We need the belly of a tracked robot's sealed hull, 60 a year. It closes two upright side walls, whose outer faces are 385 mm apart, along their lower edge. From the rear belly corner, that edge runs through these points (forward, up, in mm): (-187, 298.5), (-65, 177.5), (0, 0), (975, 0), (1090, 332.5), (1090, 512).

The belly's inner face lies 122.5 mm above the ground, and 100 mm must stay clear. Centred on the rearmost slope, two electrical resistors are screwed on from outside with M6, into closed cap nuts that are welded on inside: holes 310 mm apart across and 92 mm along. Their cables enter through two M16 glands on the slope's middle line, 210 mm apart. A 34 kg battery stands on cross ribs over the belly. The robot weighs 567 kg laden and may ground on stones, in mud and spray.

The pan has to follow five flat faces and keep water out, so I make it from one sheet with four bends instead of welding five plates: no seam then crosses the belly. It is laser-cut S355, 2.5 mm thick, bent to a 4 mm inside radius. The metal lies outside the given line, which puts the underside at 120 mm, 20 mm above the limit.

The sheet is 389 mm wide. It stands 2 mm past each wall's outer face and gives the long outside weld a ledge to lie on.

All holes are in the rear slope, away from the ground: four of 6.6 mm for the resistors' M6 screws and two of 16.3 mm for the glands. The belly itself has none, so nothing there needs a seal. Steel can be welded to the walls and ribs, and a dent from a stone does not open it.

The part in CadQuery (millimetres):

```python
"""Hull pan.

X runs forward, Y to the left from the centre plane and Z up from the ground; the rear belly corner lies at x = -440, z = 122.5.
"""

import math
import cadquery as cq


def polar(centre, radius, angle):
    return (centre[0] + radius * math.cos(math.radians(angle)), centre[1] + radius * math.sin(math.radians(angle)))


def bearing_of(a, b):
    return math.degrees(math.atan2(b[1] - a[1], b[0] - a[0]))


SIDES = (-1, 1)  # right, left
CLEAR = {3: 3.4, 4: 4.5, 5: 5.5, 6: 6.6, 8: 9, 10: 11, 12: 13}  # clearance holes
BAY_N, HULL_T, COWL_T = 190, 2.5, 2
BEND_R = {2: 4, 2.5: 4, 3: 6}  # inside, by thickness
WALL_N = BAY_N + HULL_T
CLEARANCE = 120
FLOOR_Z = CLEARANCE + HULL_T
PAN_N = WALL_N + 2
DECK_Z = 635
DECK_TOP = DECK_Z + COWL_T
DECK_UNDER = DECK_TOP - HULL_T
TAIL_FOOT = (-627, 421)
PAN_LINE = [TAIL_FOOT, (-505, 300), (-440, FLOOR_Z), (535, FLOOR_Z), (650, 455), (650, DECK_UNDER)]
RESISTOR, RESISTOR_FOOT, RESISTOR_ROW, RESISTOR_LEAD_N = (290, 60, 30), (20, 3), 46, 105
RESISTOR_HOLES = [s * (RESISTOR[0] + RESISTOR_FOOT[0]) / 2 for s in SIDES]
RESISTOR_SCREWS = [(x, s * RESISTOR_ROW) for s in SIDES for x in RESISTOR_HOLES]
RESISTOR_GLAND_HOLE = 16.3


def offset_right(line, distance):
    """An (x, z) line moved to the right of its way, with sharp corners."""
    bearings = [bearing_of(a, b) for a, b in zip(line, line[1:])]
    return [
        polar(p, distance / math.cos(math.radians((after - before) / 2)), (before + after) / 2 - 90)
        for p, before, after in zip(line, bearings[:1] + bearings, bearings + bearings[-1:])
    ]


def at_corners(points):
    """Test for edges across the robot that pass through the given (x, z) points."""
    return lambda edge: any(math.dist((edge.Center().x, edge.Center().z), p) < 0.01 for p in points)


def plane_across(a, b, distance):
    """A plane on the facet that runs from a to b in (x, z), with X across the robot and Z to the right of that way."""
    x, z = polar(a, distance, bearing_of(a, b))
    nx, nz = polar((0, 0), 1, bearing_of(a, b) - 90)
    return cq.Plane(origin=(x, 0, z), xDir=(0, 1, 0), normal=(nx, 0, nz))


RESISTOR_PLANE = plane_across(*PAN_LINE[:2], math.dist(*PAN_LINE[:2]) / 2)

# The tail bends the other way from the rest of the pan
OUTER_LINE = offset_right(PAN_LINE, HULL_T)
INSIDE_CORNERS = [OUTER_LINE[1]] + PAN_LINE[2:5]
OUTSIDE_CORNERS = [PAN_LINE[1]] + OUTER_LINE[2:5]

pan = (
    cq.Workplane("XZ")
    .polyline(PAN_LINE + OUTER_LINE[::-1])
    .close()
    .extrude(PAN_N, both=True)
)
pan = pan.edges("|Y").filter(at_corners(INSIDE_CORNERS)).fillet(BEND_R[HULL_T])
pan = pan.edges("|Y").filter(at_corners(OUTSIDE_CORNERS)).fillet(BEND_R[HULL_T] + HULL_T)

screw_holes = (
    cq.Workplane(RESISTOR_PLANE)
    .pushPoints(RESISTOR_SCREWS)
    .circle(CLEAR[6] / 2)
    .extrude(HULL_T)
)
gland_holes = (
    cq.Workplane(RESISTOR_PLANE)
    .pushPoints([(s * RESISTOR_LEAD_N, 0) for s in SIDES])
    .circle(RESISTOR_GLAND_HOLE / 2)
    .extrude(HULL_T)
)

result = pan.cut(screw_holes).cut(gland_holes)
```
